Needed: the mount of a small stepper that turns a soldering iron through a toothed belt, inside a narrow head. Datum: the axis of the driven shaft; x right, y back.

- Motor at (-19, -42), standing on the mount with its shaft down: 42 mm square, M3 threads 4.5 mm deep on a 31 mm square, 22 mm pilot.
- Two posts with M4 threads at (11, -57) and (-33, -13) carry the mount.
- The belt pulls the motor toward the datum with up to 65 N, and must be tensioned by shifting the motor about 0.5 mm.
- The housing's inner faces are at x = -40.8 and y = -65.8.
- A screw end, 18 mm across at (24, -24), and the 10 mm shaft at the datum stay clear.

A flat plate is enough, since motor and posts meet it on parallel faces. It's laser cut from 3.04 mm steel and zinc plated; with this thickness an M3 x 6 screw still has 3 mm of thread in the motor.

The outline is the motor's own 42 mm square with two short arms to the posts. That keeps it 0.8 mm from the housing at the left and 2.8 mm at the front, and away from shaft and screw.

The posts stand at opposite corners of the motor, on both sides of the belt's line of pull. Their holes are 5.2 mm for M4 screws, so the whole plate shifts 0.6 mm each way to tension the belt, and no slots or extra parts are needed. The pilot hole is 22.4 mm, so the motor centres itself.

CAD program (CadQuery, mm):

```python
"""R motor plate."""

import cadquery as cq

SIDES = (-1, 1)
CLEAR = {3: 3.4, 4: 4.5, 5: 5.5, 6: 6.6}
STRAP_T = 3.04
NEMA17 = 31
NEMA17_PILOT = 22
R_MOTOR_AT = (-19, -42)
R_POSTS = [(11, -57), (-33, -13)]


def square(size, x=0, y=0):
    return [(x + a * size / 2, y + b * size / 2) for a in SIDES for b in SIDES]


def oblong(x0, x1, y0, y1, r):
    return (
        cq.Workplane("XY")
        .center((x0 + x1) / 2, (y0 + y1) / 2)
        .rect(abs(x1 - x0), abs(y1 - y0))
        .extrude(STRAP_T)
        .edges("|Z")
        .fillet(r)
    )


x, y = R_MOTOR_AT
plate = (
    oblong(x - 21, x + 21, y - 21, y + 21, 3)
    .union(oblong(x, R_POSTS[0][0] + 6, y - 21, R_POSTS[0][1] + 6, 3))
    .union(oblong(x - 21, R_POSTS[1][0] + 6, y, R_POSTS[1][1] + 6, 3))
)
plate = (
    plate.faces(">Z").workplane(origin=(0, 0, STRAP_T))
    .pushPoints([R_MOTOR_AT]).hole(NEMA17_PILOT + 0.4)
    .faces(">Z").workplane(origin=(0, 0, STRAP_T))
    .pushPoints(square(NEMA17, x, y)).hole(CLEAR[3])
    .faces(">Z").workplane(origin=(0, 0, STRAP_T))
    .pushPoints(R_POSTS).hole(5.2)  # play to tension the belt
)

result = plate
```
